A small countershaft in a robot's wrist drive runs in two 6000 ball bearings (10 × 26 × 8 mm). Their outer rings rest against the two faces of a shoulder in the housing, 12 mm apart; that shoulder's bore is 22.5 mm. We need the piece that holds the inner rings apart.

The shaft between the bearings is 10 mm. The inner rings measure 15.1 mm over their outside. An M3 screw in the shaft's end draws the whole row together, with about 2 kN, against a collar on the shaft. The shaft turns at up to 1,450 rpm. The bearings should run without being squeezed against each other. 300 a year.

To leave the bearings free of side load, the inner rings must stand as far apart as the outer ones. So the spacer is 12 mm long, and its two end faces have to be turned square and true to that length.

It is a plain sleeve in 6061-T6, turned and tumbled. The bore is 10.1 mm and slides over the shaft. The outside is 13 mm, so it touches only the inner rings, which are 15.1 mm across, and stays well clear of the housing's 22.5 mm bore.

Its outer edges are broken 0.3 mm. That leaves about 41 mm² at each end face. The inner rings' own bore corners are rounded by up to 0.6 mm, so a ring may touch only from 11.2 to 12.4 mm across. That is about 22 mm², which the screw's 2 kN presses with 90 MPa. 6061-T6 yields at about 275 MPa, so it bears that.

The part in build123d (millimetres):

```python
"""Bearing spacer."""

import math
from types import SimpleNamespace as Sizes
from build123d import *

def circle_of(d, count, start=0, at=(0, 0)):
    """Evenly spaced points on a bolt circle."""
    angles = [math.radians(start + 360 * k / count) for k in range(count)]
    return [(at[0] + d / 2 * math.cos(a), at[1] + d / 2 * math.sin(a)) for a in angles]


COUNTER = Sizes(x=-110.4, d=31, top=16, waist=22.5, flange=54, flange_t=5, bolts=circle_of(44, 4, 45), travel=2.5, way=34, collar=13, shim=1)
BEARING = (10, 26, 8)
BEARING_SPACER = 12


def chamfered(*corners):
    """A turned profile of (r, z); a corner with a third number is chamfered by so much."""
    points = []
    for before, (r, z, *size), after in zip(corners[-1:] + corners[:-1], corners, corners[1:] + corners[:1]):
        for other in (before, after) if size else ():
            run = math.dist(other[:2], (r, z))
            points.append((r + (other[0] - r) * size[0] / run, z + (other[1] - z) * size[0] / run))
        points += [] if size else [(r, z)]
    return points


def turned(profile, mode=Mode.ADD):
    with BuildSketch(Plane.XZ) as section:
        with BuildLine():
            Polyline(*profile, close=True)
        make_face()
    revolve(section.sketch, Axis.Z, mode=mode)


BEARING_SPACER_PROFILE = chamfered((BEARING[0] / 2 + 0.05, BEARING_SPACER), (COUNTER.collar / 2, BEARING_SPACER, 0.3), (COUNTER.collar / 2, 0, 0.3), (BEARING[0] / 2 + 0.05, 0))
profile = BEARING_SPACER_PROFILE

with BuildPart() as part:
    turned(profile)

result = part.part
```
